Behind a robot's elbow a motor's tail ends 7 mm inside an opening, and the opening needs a lid. It swings with the elbow through the slot of the upper arm, close to people's hands, so it must be rounded, with no screw heads standing out.

The housing's flat rear face is 104 mm wide and about 118 high, 64 mm behind the elbow axis. Measure from a point on it 3 mm below the axis, midway across. M3 threads, 7 deep, are at ±45 across and ±28 up. The opening is 49 wide and about 107 high, 103 at its outer edge, with its middle 14.5 mm to one side. A gasket takes 0.8 mm.

The slot's cheeks stand 54 mm to each side of the middle, and its floor passes 107 mm from the elbow axis. Dust and wet cloths occur. Yearly need: 300.

Nothing has to fit inside the lid, so its form follows from the swing, the hands nearby and the sunk screws.

The rim is 103 x 114 mm with 27 mm corners. It stays just inside the rear face and 2.5 mm from each cheek. The skin rounds in over 22 mm to a height of 15 mm. Its furthest point then sweeps a radius of about 92 mm, 15 mm short of the slot's floor. That clears the arm but can trap a finger, which needs 25 mm. No lid cures this, as the bare housing passes at about 17 mm: the arm may run only behind a guard that keeps hands out of the slot. The brief has hands close by and names no guard, so the lead engineer must settle this before the arm runs near anyone.

At the screws the dome is about 10 mm high. Heads seated 4.2 mm above the rim, in 6 mm wells, end at 7.2 mm and so lie below the surface. A flat plate of 3.5 mm could hide only countersunk heads, and would not be as round where hands are near.

It is sand cast in A356 with a 3.5 mm wall and a faced rim. The bosses round the screws widen toward the skin and join it.

One thing is asked of the housing's designer: to round the opening's two outer corners to 10 mm in the core. Sharp corners come within about 1 mm of the rim's rounded edge, too little for the gasket to keep out a wet cloth's water. Rounded ones leave about 3 mm. Without them the lid isn't tight. The model below shows only the lid, whose rim suits such corners.

CAD program (CadQuery, mm):

```python
"""Elbow cap. Its rim lies on z = 0, the gasket's 0.8 mm off the housing's rear face; z points away from the housing, y up."""

import math
import cadquery as cq

STOCK = 2  # left on a casting's machined faces
DRAFT = math.tan(math.radians(1.1))
COVER_WALL = 3.5
CLEAR = 3.4


def corners(a, b):
    return [(i * a, j * b) for i, j in ((1, 1), (-1, 1), (-1, -1), (1, -1))]


CAP = (103, 114, 27)
CAP_DOME = (15, 22, 2.2)
CAP_SCREWS = corners(45, 28)


def oblong(w, h, r):
    outline = cq.Wire.makePolygon([cq.Vector(x, y, 0) for x, y in corners(w / 2, h / 2)], close=True)
    return outline.fillet2D(r, outline.Vertices())


def dome(outline, depth, reach, fullness, wall=0):
    """A cover's skin on z = 0, or with wall the room under it; it starts below the rim, in the stock."""
    turns = [math.radians(a) for a in (12, 26, 41, 56, 69, 78)]
    curve = [(1 - math.cos(t) ** (2 / fullness), math.sin(t) ** (2 / fullness)) for t in turns]
    levels = [(0, -2 * STOCK), (0, 0)] + [(e / curve[-1][0] * (reach - wall), h / curve[-1][1] * (depth - wall)) for e, h in curve]
    wires = [outline(wall + e + 2 * DRAFT * z).moved(cq.Location((0, 0, z))) for e, z in levels]
    return cq.Workplane(obj=cq.Solid.makeLoft(wires))


COVER_SEAT = 4.2  # under a screw's head
SUNK = 6


def cap_outline(inset):
    return oblong(CAP[0] - 2 * inset, CAP[1] - 2 * inset, CAP[2] - inset)


high = CAP_DOME[0]

# the core leaves a boss for each screw
boss = cq.Solid.makeCone(SUNK / 2 + 2.4, SUNK / 2 + 3.6, high + 2 * STOCK)
bosses = (
    cq.Workplane("XY", origin=(0, 0, -2 * STOCK))
    .pushPoints(CAP_SCREWS)
    .eachpoint(lambda loc: boss.moved(loc))
)
core = dome(cap_outline, *CAP_DOME, COVER_WALL).cut(bosses)

under = cq.Workplane("XY", origin=(0, 0, -10)).box(200, 200, 10, centered=(True, True, False))

cover = (
    dome(cap_outline, *CAP_DOME)
    .cut(core)
    .cut(under)
    .copyWorkplane(cq.Workplane("XY", origin=(0, 0, high)))
    .pushPoints(CAP_SCREWS)
    .cboreHole(CLEAR, SUNK, high - COVER_SEAT)
)

result = cover
```
